Each side wall of an outdoor drone dock has an air window for the cooler. It needs a cover that keeps out leaves and insects, and that a technician can remove by hand, at one side to reach the fans behind.

- Window: 248 × 76 mm, upper corners cut by 10 mm across and 11 mm down, in a plastic panel 3 mm thick.
- A metal frame lies 12 mm behind the panel's inner face and can take support near the window's ends.
- When the dock is shut, a moving cover stands only 5.9 mm in front of the panel near the window's top.
- At least 70 cm² of open area.
- Full sun, rain, −20 to 40 °C.
- 20,000 a year.

ASA stands sun, and moulding gives slats, catches and grip in one shot without any screws. The plate is 2.5 mm thick and lies half a millimetre behind the panel's face, with 0.3 mm of play round it.

Seventy-two slots, 2 mm high with 1.4 mm slats between them, stop insects and leave about 80 cm² open. They stand in four columns, so no slat spans more than 57 mm. With straight walls the plate would shrink tight onto the mould's seventy-two cores, so the slots have 1° of draft a side, opening toward the back; at the front they are 2 mm high, and the slats thin to 1.3 mm behind.

A barb at each end catches 0.7 mm behind the panel. Four pegs, 12 mm long, rest on the frame and stop the grille from being pushed in. To remove it, you pull a tab at the top; the plate bows and the barbs let go. The tab stands 3.5 mm proud of the panel, which leaves 2.4 mm to the shut cover. The plate behind it is left solid.

The model, in CadQuery:

```python
"""Grille, drawn in its place in the dock's right side wall: x points out of the wall and z up.

The panel's outer face lies at x = BODY_X, the frame's at x = FRAME_X, and the window's middle at y = 0, z = GRILLE_Z.
"""

import math
import cadquery as cq

BODY_X = 258
WALL = 3  # the panel
DRAFT = 1
FRAME_X = 243
GRILLE_W, GRILLE_H, GRILLE_Z = 248, 76, 156


def slope(degrees):
    return math.tan(math.radians(degrees))


def both_sides(points):
    """Half an outline, completed by its mirror image."""
    return [*points, *((-u, v) for u, v in reversed(points) if u)]


GRILLE = both_sides([(GRILLE_W / 2, GRILLE_Z - GRILLE_H / 2), (GRILLE_W / 2, GRILLE_Z + GRILLE_H / 2 - 11), (GRILLE_W / 2 - 10, GRILLE_Z + GRILLE_H / 2)])


def make_grille():
    """Fine slats that keep leaves and insects out of the cooler's air. Pulled by its tab, it bows and its two barbs let go."""
    face, pitch, thick = BODY_X - WALL, 3.4, 2.5
    back = cq.Workplane("YZ", origin=(face, 0, 0))
    grille = back.polyline(GRILLE).close().offset2D(-0.3, "intersection").extrude(thick).edges("|X").fillet(4.7)

    # barbs behind the panel, and pegs that stand on the frame
    barb = [(0, -5), (0, 0.7), (-0.5, 0.7), (-2, -0.5), (-2, -5)]
    clips = cq.Workplane("XY", origin=(face, GRILLE_W / 2, GRILLE_Z - 14)).polyline(barb).close().extrude(20)
    length = face - FRAME_X
    for z in (-28, 20):
        foot = cq.Vector(face, GRILLE_W / 2 - 3.5, GRILLE_Z + z)
        clips = clips.union(cq.Workplane(obj=cq.Solid.makeCone(1.5, 1.5 - length * slope(DRAFT), length, foot, cq.Vector(-1, 0, 0))))
    grille = grille.union(clips).union(clips.mirror("XZ"))

    rows = [GRILLE_Z - 3 + pitch * (k - 8.5) for k in range(18)]
    widening = 2 * thick * slope(DRAFT)  # they widen toward the back, to come off the mould's cores
    # the upper four leave the plate solid behind the tab
    for a, b, heights in ((1, 58, rows[:14]), (16, 58, rows[14:]), (60, 117, rows)):
        slots = (
            cq.Workplane("YZ", origin=(face, 0, 0))
            .pushPoints([(s * (a + b) / 2, z) for z in heights for s in (-1, 1)])
            .rect(b - a + widening, 2 + widening)
            .extrude(thick, taper=DRAFT)
        )
        grille = grille.cut(slots)

    # finger tab
    tab = (
        cq.Workplane("YZ", origin=(face + thick, 0, GRILLE_Z + 28))
        .placeSketch(cq.Sketch().rect(24, 3.5).vertices().fillet(1.5))
        .extrude(4, taper=2)
    )
    return grille.union(tab)


result = make_grille()
```
